This part joins a robot's forearm to its bending wrist and houses the wrist's drive. The datum is the wrist's centre; "out" is toward the drive side.

- Forearm: face 516 mm back, 150 mm spigot, eight M8 on 183 mm, a 10 mm dowel 88 mm below the axis. Cables come through it.
- Reducer, its axis across the forearm through the datum: 160 mm spigot, 189 mm flange seated 144 mm out, sixteen M8 on 175 mm, an 8 mm dowel 87.5 mm back from the axis. It goes in from the inner side.
- Its 20 mm input shaft runs outward in two 20 x 42 x 12 bearings to a belt.
- Motor: 110 mm square, 220 mm long, axis 259 mm back, shaft outward, on a sliding plate 160 x 166 mm seated 178.5 mm out. An M5 screw through the carrier's rear end draws the plate back by a tongue, 24 mm wide, that ends 156 mm behind the motor's axis. Its plugs need access.
- A belt cover seats 208 mm out, on eight M5.
- Also on it: a bearing retainer (four M4), a bracket for the wrist's cables (two M5), the wrist joint's zero mark (two M3) and two M10 grease plugs.
- The wrist housing, half-round at the rear with 102 mm radius, starts 108 mm out and swings ±95° on the inner side.
- Load moment 746 Nm; twist up to 2450 Nm. Weight counts. Splashes; grease at the reducer. 300 a year.

Housing, bearing seats and neck in one piece, light, at 300 a year: a sand casting in A356-T6 with milled seats.

One thick cheek, from 111 to 208 mm out, carries the reducer on its inner side and the belt on its outer side. The inner side ahead of the neck is cut away, so the wrist can swing.

Behind the reducer lies an open pocket of 79 mm radius. The motor lies across it, its plugs within reach, and a window lets it through to its plate. The outside radius is 106 mm, which leaves a wall of about 25 mm.

The neck is a hollow ring of 101 mm radius, so the cables pass straight into the pocket. Its M8 threads are 22 mm deep, because aluminium needs the length.

A lip seal of 25 x 35 mm sits behind the two bearings and keeps the reducer's grease off the belt. The outer walls have 1.3° of draft from a parting at the cheek's inner face. The neck is a plain round without draft and lies wholly inward of that parting, so a core has to shape its half toward the cheek.

The model, in CadQuery:

```python
"""Wrist carrier. The origin is the wrist's centre; out is -X and back is +Y."""

import math
import cadquery as cq

FOREARM_LENGTH = 1666
STOCK = 4  # sets the usual depth of a pad's cut; this casting has 3 on its machined faces
DRAFT = 1.3
FLAT_CORNER = 10
DRILL_POINT = math.tan(math.radians(31))  # of a 118 degree drill, for each mm of radius
GASKET_GAP = 1.6
PITCH = {3: 0.5, 4: 0.7, 5: 0.8, 8: 1.25}
TAP_DRILL = {3: 2.5, 4: 3.3, 5: 4.2, 8: 6.8, 10: 8.5}
CLEARANCE = {5: 5.5}
COUNTERBORE = {5: 10}
WASHER_THICK = {8: 1.6}
DOWEL_LENGTH = {8: 20, 10: 24}  # in holes reamed H7


def right(x, y=0, z=0):
    return cq.Plane((x, y, z), (0, 1, 0), (1, 0, 0))


def left(x, y=0, z=0):
    return cq.Plane((x, y, z), (0, -1, 0), (-1, 0, 0))


def rear(y, x=0, z=0):
    return cq.Plane((x, y, z), (-1, 0, 0), (0, 1, 0))


def polar(r, angle):
    return r * math.cos(math.radians(angle)), r * math.sin(math.radians(angle))


def ring(pcd, count, start=0):
    return [polar(pcd / 2, start + 360 * k / count) for k in range(count)]


def corners(u, v):
    return [(u, v), (-u, v), (-u, -v), (u, -v)]


def box(u0, u1, v0, v1, r=0):
    return [(u0, v0, r), (u1, v0, r), (u1, v1, r), (u0, v1, r)]


CENTRE = [(0, 0)]


def outline(points):
    """A sketch through (u, v) or (u, v, corner radius)."""
    path = [p[:2] for p in points]
    sketch = cq.Sketch().polygon(path + path[:1])
    for u, v, *r in points:
        if r and r[0]:
            sketch = sketch.reset().vertices(cq.selectors.NearestToPointSelector((u, v, 0))).fillet(r[0])
    return sketch.reset()


def slab(points, plane, z0, z1):
    return cq.Workplane(plane).workplane(offset=z0).placeSketch(outline(points)).extrude(z1 - z0)


def turned(profile, plane):
    """Revolves (radius, height[, corner radius]) about the plane's z."""
    solid = cq.Workplane("XZ").placeSketch(outline(profile)).revolve(360, (0, 0, 0), (0, 1, 0)).val()
    return cq.Workplane(obj=solid.moved(plane.location))


def slot(d, plane, u0, u1):
    return cq.Workplane(plane).center((u0 + u1) / 2, 0).slot2D(u1 - u0 + d, d)


def bore(plane, d, depth, lead=0):
    """A round seat or spot face, with its floor on the plane and a chamfer at the mouth if it is a fit."""
    r = d / 2
    mouth = [(r, depth - lead), (r + lead, depth)] if lead else [(r, depth)]
    return turned([(0, 0), (r, 0), *mouth, (0, depth)], plane)


def flat(plane, length, width, depth=STOCK + 1):
    """A milled pad, with its floor on the plane."""
    return slab(box(-length / 2, length / 2, -width / 2, width / 2, FLAT_CORNER), plane, 0, depth)


def holes(plane, spots, d, depth, mouth=0, mouth_depth=0, through=False):
    """Drilled holes, with their mouths on the plane."""
    r = d / 2
    profile = [(0, 0), (0, -depth - (0 if through else r * DRILL_POINT)), (r, -depth)]
    if mouth:
        profile += [(r, -mouth_depth), (mouth / 2, -mouth_depth), (mouth / 2, 0)]
    else:
        profile += [(r, 0)]
    hole = cq.Workplane("XZ").polyline(profile).close().revolve(360, (0, 0, 0), (0, 1, 0)).val()
    return cq.Workplane(plane).pushPoints(spots).eachpoint(lambda loc: hole.moved(loc), True)


def tapped(plane, spots, size, length, grip):
    """Blind threads for screws of this length, which hold a piece as thick as the grip."""
    thread = math.ceil(length - grip + 2 * PITCH[size])
    return holes(plane, spots, TAP_DRILL[size], thread + math.ceil(2 * PITCH[size]), size, thread)


def dowel_holes(plane, spots, d):
    return holes(plane, spots, d, DOWEL_LENGTH[d] / 2 + 1)


# J5's reducer
J5_FLANGE, J5_BODY, J5_REDUCER_SEAT = 189, 160, 30

FOREARM_AT = -430 + 28
FOREARM_TUBE = 748
NECK_PILOT = 150
CARRIER_NECK_R = 101
NECK_FLANGE = 24
NECK_PCD = 183
CARRIER_END = FOREARM_LENGTH + FOREARM_AT - FOREARM_TUBE
CHEEK_R, CHEEK_LENGTH, CHEEK_INSIDE, CHEEK_OUTSIDE, CARRIER_SIDE = 106, 346, -111, -208, 123
POCKET_R, POCKET_FRONT, POCKET_FLOOR, MOTOR_WALL = 79, 260, -156, -178.5
J5_SEAT = -174 + J5_REDUCER_SEAT
BELT_CENTRES = 259.2
J5_BEARING = (20, 42, 12)
MOTOR_PLATE = 10
RETAINER_SHEET = 2.5
TONGUE_WIDTH, TENSION_SEAT = 24, 445  # a screw through the cheek's end draws the motor plate back by its tongue
J5_CASE_THREAD, J5_CASE_DRILLED = 19, 21  # the holes end 3 clear of the cast grease room
BELT_COVER_SEAT = 16
BELT_COVER_SPOTS = [(94, 0), (-CHEEK_LENGTH - 94, 0), *[(-y, z) for y in (0, 173, CHEEK_LENGTH) for z in (94, -94)]]
J5_SEAL, J5_SEAL_AT = (25, 35, 4), -178.5  # keeps the grease off the belt
J5_LAND, J5_LAND_DEPTH = 31, 6  # the shoulder behind the seal is milled clear of the shaft
MARK_THICK = 2
J5_MARK = CHEEK_R + 1  # the height of J5's zero mark
MARK_SLOPE = math.tan(math.radians(DRAFT))
MARK_SEAT = cq.Plane((CHEEK_INSIDE, 0, J5_MARK), (1, 0, MARK_SLOPE), (-MARK_SLOPE, 0, 1))

XY = cq.Plane.named("XY")
YZ = cq.Plane.named("YZ")

carrier = (
    slot(2 * CHEEK_R, right(CHEEK_INSIDE), 0, CHEEK_LENGTH)
    .extrude(CARRIER_SIDE - CHEEK_INSIDE, taper=DRAFT)
    .cut(slab([(CHEEK_INSIDE, -120), (CHEEK_INSIDE, 150, 50), (-18, 210, 60), (CARRIER_SIDE - 2, 338, 60),
               (CARRIER_SIDE - 2, 470), (140, 470), (140, -120)], XY, -120, 120))
    .union(slot(2 * CHEEK_R, left(CHEEK_INSIDE), -CHEEK_LENGTH, 0)
           .extrude(CHEEK_INSIDE - CHEEK_OUTSIDE + 3, taper=DRAFT))
    # under J5's zero mark
    .union(cq.Workplane(left(CHEEK_INSIDE)).placeSketch(outline(box(-16, 16, CHEEK_R - 10, J5_MARK, 2)))
           .extrude(19, taper=DRAFT))
    .union(turned([(0, CHEEK_LENGTH), (CARRIER_NECK_R - 1.5, CHEEK_LENGTH), (CARRIER_NECK_R - 1.5, 470),
                   (CARRIER_NECK_R, 490), (CARRIER_NECK_R, CARRIER_END + 3), (0, CARRIER_END + 3)], rear(0)))
)

# Motor pocket, and the way to the forearm
carrier = (
    carrier
    .cut(slot(2 * POCKET_R, right(POCKET_FLOOR), POCKET_FRONT, CHEEK_LENGTH).extrude(300))
    .cut(cq.Workplane(rear(CHEEK_LENGTH)).circle((NECK_PILOT - 6) / 2).extrude(CARRIER_END + 10 - CHEEK_LENGTH))
)

# Belt room, motor window and reducer room
carrier = (
    carrier
    .cut(slab([(130, -86, 20), (CHEEK_LENGTH + 20, -86, 20), (CHEEK_LENGTH + 84, -30, 20),
               (CHEEK_LENGTH + 84, 30, 20), (CHEEK_LENGTH + 20, 86, 20), (130, 86, 20)], YZ, -220, MOTOR_WALL - 3))
    .cut(slab([(-220, 108), (-124, 108, 8), (-124, 150, 8), (-104, 170, 4), (-220, 170)], XY, -86, 86))
    .cut(slab(box(BELT_CENTRES - 62, BELT_CENTRES + 77, -58, 58, 14), YZ, -190, POCKET_FLOOR + 1))
    .cut(turned([(0, -220), (14, -220), (14, -175), (24, -175), (27, -177), (83, -177, 4), (83, -168), (77, -166),
                 (77, J5_SEAT + 3), (92, J5_SEAT + 3, 2), (92, -100), (0, -100)], YZ))
)

# Belt side
bearing_floor = CHEEK_OUTSIDE + 2 * J5_BEARING[2]
carrier = (
    carrier
    .cut(flat(left(CHEEK_OUTSIDE, CHEEK_LENGTH / 2), CHEEK_LENGTH + 2 * CHEEK_R - 3, 2 * CHEEK_R + 10))
    .cut(flat(left(MOTOR_WALL, BELT_CENTRES), 172, 170, 5))
    .cut(flat(left(MOTOR_WALL, BELT_CENTRES + 120), 90, TONGUE_WIDTH + 12, 5))
    .cut(bore(left(bearing_floor), J5_BEARING[1], 2 * J5_BEARING[2], 0.5))
    .cut(bore(left(J5_SEAL_AT), J5_SEAL[1], J5_SEAL_AT - bearing_floor, 0.5))
    .cut(bore(left(J5_SEAL_AT + J5_LAND_DEPTH), J5_LAND, J5_LAND_DEPTH))
    .cut(holes(left(MOTOR_WALL, BELT_CENTRES), corners(28, 70), 8, POCKET_FLOOR - MOTOR_WALL, through=True))
    .cut(tapped(left(CHEEK_OUTSIDE), ring(124, 4), 4, 10, RETAINER_SHEET))
    .cut(tapped(left(CHEEK_OUTSIDE), BELT_COVER_SPOTS, 5, 25, BELT_COVER_SEAT + GASKET_GAP))
)

# Cheek
carrier = (
    carrier
    .cut(bore(right(J5_SEAT), J5_FLANGE + 2, CHEEK_INSIDE - J5_SEAT))
    .cut(bore(right(-168), J5_BODY, J5_SEAT + 168, 1))
    .cut(holes(right(J5_SEAT), ring(175, 16, 11.25), TAP_DRILL[8], J5_CASE_DRILLED, 8, J5_CASE_THREAD))
    .cut(dowel_holes(right(J5_SEAT), [polar(87.5, 0)], 8))
)

# Neck
carrier = (
    carrier
    .cut(bore(rear(CARRIER_END), 2 * CARRIER_NECK_R + 8, 5))
    .cut(bore(rear(CARRIER_END - 8), NECK_PILOT, 8, 1))
    .cut(tapped(rear(CARRIER_END), ring(NECK_PCD, 8, 22.5), 8, 45, NECK_FLANGE + WASHER_THICK[8]))
    .cut(dowel_holes(rear(CARRIER_END), [polar(88, 270)], 10))
    .cut(holes(rear(TENSION_SEAT + 7, MOTOR_WALL - MOTOR_PLATE / 2), CENTRE, CLEARANCE[5], 22 + 7,
               COUNTERBORE[5], 7, through=True))
)

# Lead bracket's screws and J5's zero mark
carrier = (
    carrier
    .cut(holes(cq.Plane((70, 345, -CHEEK_R), (1, 0, 0), (0, 0, -1)), [(-12, 18), (12, 18)], 5,
               CHEEK_R - POCKET_R, through=True))
    .cut(tapped(MARK_SEAT, [(-8, 8), (-8, -8)], 3, 6, MARK_THICK))
)

# Grease ways, tapped for their plugs
for a in (113, 247):  # outside the belt room
    plug_at = cq.Plane((-172.5, *polar(CHEEK_R - 1, a)), (1, 0, 0), (0, *polar(1, a)))
    carrier = carrier.cut(holes(plug_at, CENTRE, TAP_DRILL[10], 24, 10, 13, through=True))

result = carrier
```
